- Passive link of a parallelogram that keeps a scraper blade parallel while a driven crank, also 150 long, moves it across a printer's bed.
- Pivots: two parallel upright axes, 150 apart. One is fixed; the other is on the blade's carrier.
- At each pivot an M5 button screw, head 2.75 high, holds a flanged ball bearing: bore 5, outside 16, width 5 including a flange 1 thick that lies under the link.
- Parked, the link stands beside the bed. A hot heater block passes on the bed's side, so between the pivots that side must be free up to the line joining them.
- On the other side the crank swings at the same height, parallel to the link. Its pivots are 40 from the link's, and its bosses are 24 across. The sweep runs from 48° to one side of square to the line between the two fixed pivots, where the link is parked, to 55° on the other.
- Load: 250 N push or pull along the line of the pivots, when a print sits at the blade's end. Sweep 103°.
- Beside a 70 °C bed. Need: 4 a year.

The heater block decides the shape. A straight link would straddle the line between its pivots, so the bar is set wholly to one side of it: 10 wide, with its edge on the line, and a 5 mm radius where it runs into the bosses. It can't be wider: at the end of the sweep the crank's boss passes 40 × cos 55° - 12 - 10 = 0.9 from it.

The offset costs some bending. With 250 N acting 5 off the bar's middle, and 1.7 below it because the bearings sit low in the plate, the stress is 250 / 63.5 + 1,250 / 106 + 425 / 67 = 22 MPa, far below what 6061-T6 bears. Plate 6.35 thick is therefore ample.

The bosses are 24 across and leave a 4 mm wall round each bearing. The seats are 15.99, a light press. The bearing's body fills 4 of the thickness, and most of the screw's head sinks into the 2.35 above it.

The laser cuts the outline with undersized openings. Both seats are then bored in one set-up, because the distance between them keeps the blade parallel.

CAD program (FreeCAD, mm):

```python
"""Scraper follower."""

import math

import FreeCAD as App
import Part
from FreeCAD import Vector

link_l = 150
link_boss = 24
link_t = 6.35
follower_w = 10
pivot_bearing = (5, 16, 5)


def holes(d, depth, *places):
    """Holes that go in from each place, against its z axis."""
    return [Part.makeCylinder(d / 2, depth, Vector(*p), Vector(0, 0, -1)) for p in places]


def boss_fillet(y, side, r=5):
    """Start, middle and end of the fillet from the boss to the bar's edge at y."""
    boss_r = link_boss / 2
    cy = y + side * r
    center = Vector(math.sqrt((boss_r + r) ** 2 - cy ** 2), cy, 0)
    on_boss = center * (boss_r / (boss_r + r))
    on_bar = Vector(center.x, y, 0)
    to_middle = (on_boss - center) + (on_bar - center)
    to_middle.normalize()
    return on_boss, center + to_middle * r, on_bar


def link_blank(width, offset=0):
    """A bar with a round boss at each end, from the fixed pivot along x."""
    low = boss_fillet(offset - width / 2, -1)
    high = boss_fillet(offset + width / 2, 1)
    far_low = [Vector(link_l - p.x, p.y, 0) for p in low]
    far_high = [Vector(link_l - p.x, p.y, 0) for p in high]
    curves = [
        Part.Arc(high[0], Vector(-link_boss / 2, 0, 0), low[0]),
        Part.Arc(*low),
        Part.LineSegment(low[2], far_low[2]),
        Part.Arc(far_low[2], far_low[1], far_low[0]),
        Part.Arc(far_low[0], Vector(link_l + link_boss / 2, 0, 0), far_high[0]),
        Part.Arc(*far_high),
        Part.LineSegment(far_high[2], high[2]),
        Part.Arc(high[2], high[1], high[0]),
    ]
    outline = Part.Wire([c.toShape() for c in curves])
    return Part.Face(outline).extrude(Vector(0, 0, link_t))


link_bore = pivot_bearing[1] - 0.01


def make_scraper_follower():
    """Its bar stands back from the bed, so that the heater block clears it when it is parked."""
    follower = link_blank(follower_w, follower_w / 2)
    return follower.cut(holes(link_bore, link_t, (0, 0, link_t), (link_l, 0, link_t)))


result = make_scraper_follower()
Part.show(result)
```
